- Needed: 600,000 a year, twelve in each motor.
- Insulates one end of a wound stator tooth and carries a ring-shaped circuit board.
- Datum: end face of the tooth, z outward; x is the radius from the motor's axis.
- Tooth: shoe from x = 10.3 to 11.15, widening from 4.3 to 4.7 mm; neck 2.8 mm wide from x = 11.15 to 15.5, then the outer yoke. A 1 mm hole at x = 16.2 runs through its 0.5 mm sheets. Two 1 mm pips stand 0.25 mm proud at x = 12 and 14.2.
- Slot papers stand 1.5 mm above the end face, along the neck.
- Coil: 0.315 mm wire, built up 1.2 mm at the inner end and 2.3 mm at the outer.
- Board: 1 mm thick, underside at z = 4, rim at x = 16.5. Its 1.2 mm hole at x = 16.2 breaks out through the rim, and so is an open notch.
- Room: between x = 10.3 and 17.5.
- Potted in epoxy later; about 130 °C.

The piece is a small bobbin end: a saddle for the wire between two cheeks. At this number it is moulded, in flame-retardant PBT with glass, which stands the heat.

The saddle is as wide as the neck and 1.5 mm high, level with the slot papers, so they run on along its sides. Its top edges have 0.5 mm radii for the wire. The coil then reaches about 2.7 mm at the inner end and 3.8 mm at the outer, so the cheeks are 3 and 4 mm high. The outer one also seats the board.

A 1.06 mm peg, 1.5 mm long, presses into the hole through three sheets and holds until the wire does. One peg would let the piece swivel, so two 1.06 mm pits fit over the tooth's pips.

A 1 mm stud passes through the board's notch and is heat-formed to a 1.7 mm head, which needs no separate fastener.

The part in build123d (millimetres):

```python
"""Rear insulator. The rear insulator, clocked by the last sheet's interlocks, with a stud that is heat-staked over the connection board. Drawn as staked; it is moulded as with staked = False, with a plain stud 2.16 mm tall."""

from build123d import *

SIDE = 38
HALF = SIDE / 2
TOOTH_W = 2.8
SLOT_IN = 11.15
SLOT_OUT = 15.5
INTERLOCKS = ((12, 0), (14.2, 0))
INTERLOCK_D = 1
INTERLOCK_H = 0.25
PEG_R = 16.2
PEG_D = 1
PEG_L = 1.5
PEG_GRIP = 0.06
STAKE_D = 1.7
STAKE_H = 0.4
LINER_CUFF = 1.5
SADDLE_H, SADDLE_R, CHEEK_T, CHEEK_H, CHEEK_W, INSULATOR_R = LINER_CUFF, 0.5, 0.8, (3, 4), (4.6, 7), 16.9
RING_T = 1
PILOT_PLAY = 0.06
MIN_Z = (Align.CENTER, Align.CENTER, Align.MIN)
MAX_Z = (Align.CENTER, Align.CENTER, Align.MAX)


def tooth_insulator():
    """Sits on the end of the tooth along X and is flush with its slots, so that the liners run on along saddle and cheeks."""
    with BuildPart() as insulator:
        with BuildSketch(Plane.YZ.offset(SLOT_IN - CHEEK_T / 2)) as saddle:
            Rectangle(TOOTH_W, SADDLE_H, align=(Align.CENTER, Align.MIN))
            fillet(saddle.vertices().group_by(Axis.Y)[-1], SADDLE_R)
        extrude(amount=SLOT_OUT - SLOT_IN + CHEEK_T)
        with Locations((SLOT_IN - CHEEK_T / 2, 0)):
            Box(CHEEK_T, CHEEK_W[0], CHEEK_H[0], align=MIN_Z)
        with BuildSketch():
            Circle(INSULATOR_R)
            with Locations((SLOT_OUT, 0)):
                Rectangle(HALF, CHEEK_W[1], align=(Align.MIN, Align.CENTER), mode=Mode.INTERSECT)
        extrude(amount=CHEEK_H[1], taper=0.6)
        with Locations((PEG_R, 0)):
            Cylinder((PEG_D + PEG_GRIP) / 2, PEG_L, align=MAX_Z)
    return insulator.part


staked = True

with BuildPart() as insulator:
    add(tooth_insulator())
    with Locations(*INTERLOCKS):
        Cylinder((INTERLOCK_D + PILOT_PLAY) / 2, INTERLOCK_H + 0.1, align=MIN_Z, mode=Mode.SUBTRACT)
    with Locations((PEG_R, 0, CHEEK_H[1])):
        Cylinder(PEG_D / 2, RING_T + (0 if staked else STAKE_H * (STAKE_D / PEG_D) ** 2), align=MIN_Z)
    if staked:
        with Locations((PEG_R, 0, CHEEK_H[1] + RING_T)):
            Cylinder(STAKE_D / 2, STAKE_H, align=MIN_Z)

result = insulator.part
```
